A turning cam in a toy swings an arm through a lug, and the child must be able to choose between two settings: lug 3.2 mm off the cam's axis, or exactly on it. The piece that carries the lug lies in a pocket of the cam's face, 10.4 by 6.8 mm and 1.1 mm deep, with 1.6 mm corners cut off and its centre 1.6 mm from the axis; one end has a notch for a finger nail. Measured from the cam's face, the arm's guide is a slot 2.8 mm wide that begins 0.2 mm out and ends at a floor 2.5 mm out. If the arm is forced, the guide pushes sideways with 43 N. There are two in each toy, so 80,000 a year.

The pocket's centre lies halfway between the two wanted places. So a symmetrical plate with its lug 1.6 mm from its own centre gives both: one way round the lug is a crank of 3.2 mm, turned end for end it stands on the axis. No second piece is needed.

The plate is 10.2 by 6.6 by 1.1 mm, flush with the cam. Four small bumps on its long sides span 6.85 mm and hold it lightly in the 6.8 mm pocket until the arm shuts it in. A 0.5 mm bevel underneath lets a nail lift it.

The lug is 2.6 mm thick and 2.3 mm long, 0.2 mm short of the guide's floor. With 43 N right at its tip, 2.1 mm up, it bends at 43 × 2.1/1.73 = 52 MPa. ABS would yield there; polycarbonate bears about 60, so I mould it in that.

The model, in CadQuery:

```python
"""Lug plate. Sets the path. As drawn its lug is a crank, and the toy weaves; turned end for end, the lug stands on the cam's axis.

Drawn about the plate's own centre, underside on Z = 0: the cam's face is at Z = 1.1, and its axis, as drawn, at X = -1.6.

With both lugs on the axis, each in its arm's guide, the toy runs straight. With both there but outside the guides,
one arm hung under its lug and the other laid over it, the toy stays tilted and circles, to the left or to the right."""

import cadquery as cq

PLAY = 0.2
LEAD = 0.3  # lead-in chamfer
THROW, LUG_D, LUG_L, LUG_PLATE, LUG_PLATE_CORNER = 3.2, 2.6, 2.3, (10.2, 6.6, 1.1), 1.6
BUMP_D, BUMP_PITCH, BUMP_PRESS = 2.0, 4.4, 0.05

length, width, depth = LUG_PLATE
plate = (
    cq.Workplane("XY")
    .box(length, width, depth, centered=(True, True, False))
    .edges("|Z")
    .chamfer(LUG_PLATE_CORNER)
    .faces("<Z")
    .edges()
    .chamfer(0.5)  # a nail gets under this lip
)

# four bumps hold it lightly, until the arm shuts it in
bumps = (
    cq.Workplane("XY", origin=(0, 0, 0.1))
    .rarray(BUMP_PITCH, width + PLAY + BUMP_PRESS - BUMP_D, 2, 2)
    .circle(BUMP_D / 2)
    .extrude(depth - 0.1)
    .faces("<Z")
    .edges()
    .chamfer(LEAD)
)

lug = (
    cq.Workplane("XY", origin=(THROW / 2, 0, depth))
    .circle(LUG_D / 2)
    .extrude(LUG_L)
    .faces(">Z")
    .edges()
    .chamfer(0.2)
)

result = plate.union(bumps).union(lug)
```
